A track's idler is clamped by an M16 class 8.8 bolt, which passes through a beam from outside and needs a nut on the far side. Nobody can reach that nut with a spanner, so it must hold itself.

The beam's wall there is 5 mm thick and has a level slot, 17 mm wide. The bolt moves along it by 58 mm when the track is tensioned. At the forward end the slot's straight part runs on 29 mm past the bolt's axis. Inside the wall the end of a 25 mm axle bears round the bolt, and nothing may touch it. Behind the wall there are 40 mm to the hull, for the nut and the bolt's end. The clamp force is 40 kN, and tightening puts about 60 N m on the nut. It gets wet and muddy. 400 a year.

The slot that lets the bolt travel can also stop the nut from turning. I give the nut a tongue, 16.6 mm wide, that rides in the 17 mm slot with 0.2 mm a side.

The tongue starts 11 mm ahead of the bolt's axis and ends at 27 mm, 2 mm before the slot's end begins to round. It is 4 mm deep in a 5 mm wall, so it stays 1 mm clear of the axle. At a mean arm of 19 mm, 60 N m gives 3.2 kN on a flank of 16 × 4 mm, about 49 MPa.

The body is 43 × 32 × 16 mm. Its thread is one diameter long, enough for a class 8.8 bolt in C45, and its width bridges the slot by 7.5 mm on each side. I saw it from flat bar, mill round the tongue in one setting, tap it and zinc plate it.

The part in FreeCAD (millimetres):

```python
"""Slide nut. Its tongue runs in the beam's inner slot and keeps it from turning."""

import FreeCAD as App
import Part
from FreeCAD import Vector

SLOT_W = 17
SLIDE_NUT, TONGUE = ((-16, 27), 32, 16), ((11, 27), SLOT_W - 0.4, 4)  # x from the idler's axle, width, thickness


def block(x, y, z):
    """A box between two x, two y and two z."""
    return Part.makeBox(x[1] - x[0], y[1] - y[0], z[1] - z[0], Vector(x[0], y[0], z[0]))


(x, w, t), (tongue_x, tongue_w, tongue_t) = SLIDE_NUT, TONGUE
nut = block(x, (-w / 2, w / 2), (-t, 0))
nut = nut.fuse(block(tongue_x, (-tongue_w / 2, tongue_w / 2), (0, tongue_t))).removeSplitter()
nut = nut.cut(Part.makeCylinder(16 / 2, t + 2, Vector(0, 0, -t - 1)))

result = nut
Part.show(result)
```
